Inside the left end of a grill, one bracket carries the lid's hinge pin and one end of the warming rack. Here x counts outwards from the grill's centre, y to the rear, z up from the firebox's top edge.

- Pin: 8 mm, at y 136, z 95, carrying 30 N. The lid's bearing plate swings past at x 324.5 and beyond.
- The open lid's stop comes down at y 217, z 135.
- Firebox side: inner face at x 337, 3.2 mm rivets at y 70 and 120, z −38.
- Rear wall: inner face at y 233, rivets at x 313.5, z 25 and 115.
- Rack: two 6 mm wires lie at z 135, their ends bent down at x 310, y 60 and 190.
- The cooking grate reaches x 320 between z −23 and −13, and needs a stop sideways.
- Heat, smoke and fat.

One folded piece of 1.5 mm DC01 steel, enamelled, does all of these jobs. Its main plate stands at x 323.5, which leaves 1 mm, less the enamel, to the lid's bearing plate.

At the bottom a foot steps out 13.5 mm to lie on the firebox side, where two rivets hold it. Above the step, the plate's inner face at x 322 stops the grate after 2 mm of play, less the enamel.

The top edge turns inwards 24 mm at z 135. The rack's wires lie on it, with their bent ends in 12 mm holes, and the open lid's stop lands on it. The rear edge turns inwards by the same amount and is riveted to the rear wall, so the plate is held on two sides and cannot lean under the lid.

The pin's hole is pierced at 8.8 mm, and 0.25 mm of enamel all round brings it to 8.3.

CAD program (CadQuery, mm):

```python
"""Left cheek."""

import cadquery as cq

WIDTH = 1390
HALF_W, HALF_D = 338, 234  # cart and firebox
T = 0.8
T_FRAME = 1.0
T_BRACKET = 1.5
RIVET_HOLE = 3.4
ENAMEL_T = 0.25
FIRED_RIVET_HOLE = RIVET_HOLE + 2 * ENAMEL_T  # holes that the enamel narrows
INNER_X = HALF_W - T_FRAME
RIM_Y = HALF_D - T
HOOD_RIVETS = (25, 115)
FOOT_RIVETS = [(70, -38), (120, -38)]
CHEEK_X, CHEEK_FRONT, CHEEK_H, CHEEK_FLANGE = 323.5, 42, 135, 24
HOOD_X = CHEEK_X - 10
GRATE_Z = -23
RACK_X = 310
RACK_YS = (60, 190)
CARRIER_D = 6
PIVOT = (136, 95)
PIN_D = 8


def angle(plane, width, start, end, t):
    """Folded sheet, the cheek from start to end and its flange, with a bend of one thickness inside."""
    inner = CHEEK_X - CHEEK_FLANGE
    return (
        plane.moveTo(CHEEK_X, start)
        .lineTo(CHEEK_X, end - 2 * t)
        .tangentArcPoint((-2 * t, 2 * t))
        .lineTo(inner, end)
        .lineTo(inner, end - t)
        .lineTo(CHEEK_X - 2 * t, end - t)
        .tangentArcPoint((t, -t))
        .lineTo(CHEEK_X - t, start)
        .close()
        .extrude(width)
    )


def make_right_cheek():
    t, rear, step = T_BRACKET, RIM_Y - 2 * T_BRACKET, GRATE_Z - 1
    top = angle(cq.Workplane("XZ", origin=(0, rear, 0)), rear - CHEEK_FRONT, -3, CHEEK_H, t)
    back = angle(cq.Workplane("XY", origin=(0, 0, -3)), CHEEK_H - 2 * t + 3, CHEEK_FRONT, RIM_Y, t)

    # foot, and side stop of the grate
    foot = (
        cq.Workplane("XZ", origin=(0, 140, 0))
        .moveTo(INNER_X, step - 24)
        .lineTo(INNER_X, step - 2 * t)
        .tangentArcPoint((-2 * t, 2 * t))
        .lineTo(CHEEK_X + t, step)
        .tangentArcPoint((-t, t))
        .lineTo(CHEEK_X, 0)
        .lineTo(CHEEK_X - t, 0)
        .lineTo(CHEEK_X - t, step + t)
        .tangentArcPoint((2 * t, -2 * t))
        .lineTo(INNER_X - 2 * t, step - t)
        .tangentArcPoint((t, -t))
        .lineTo(INNER_X - t, step - 24)
        .close()
        .extrude(90)
    )

    pivot_hole = cq.Workplane("YZ").pushPoints([PIVOT]).circle((PIN_D + 0.3 + 2 * ENAMEL_T) / 2).extrude(WIDTH)
    foot_holes = cq.Workplane("YZ").pushPoints(FOOT_RIVETS).circle(FIRED_RIVET_HOLE / 2).extrude(WIDTH)
    hood_holes = (
        cq.Workplane("XZ")
        .pushPoints([(HOOD_X, z) for z in HOOD_RIVETS])
        .circle(FIRED_RIVET_HOLE / 2)
        .extrude(-WIDTH)
    )
    rack_holes = (
        cq.Workplane("XY", origin=(0, 0, CHEEK_H))
        .pushPoints([(RACK_X - 1.5, y) for y in RACK_YS])
        .circle((CARRIER_D + 6) / 2)
        .extrude(-2)
    )
    return top.union(back).union(foot).cut(pivot_hole).cut(foot_holes).cut(hood_holes).cut(rack_holes)


result = make_right_cheek().mirror("YZ")
```
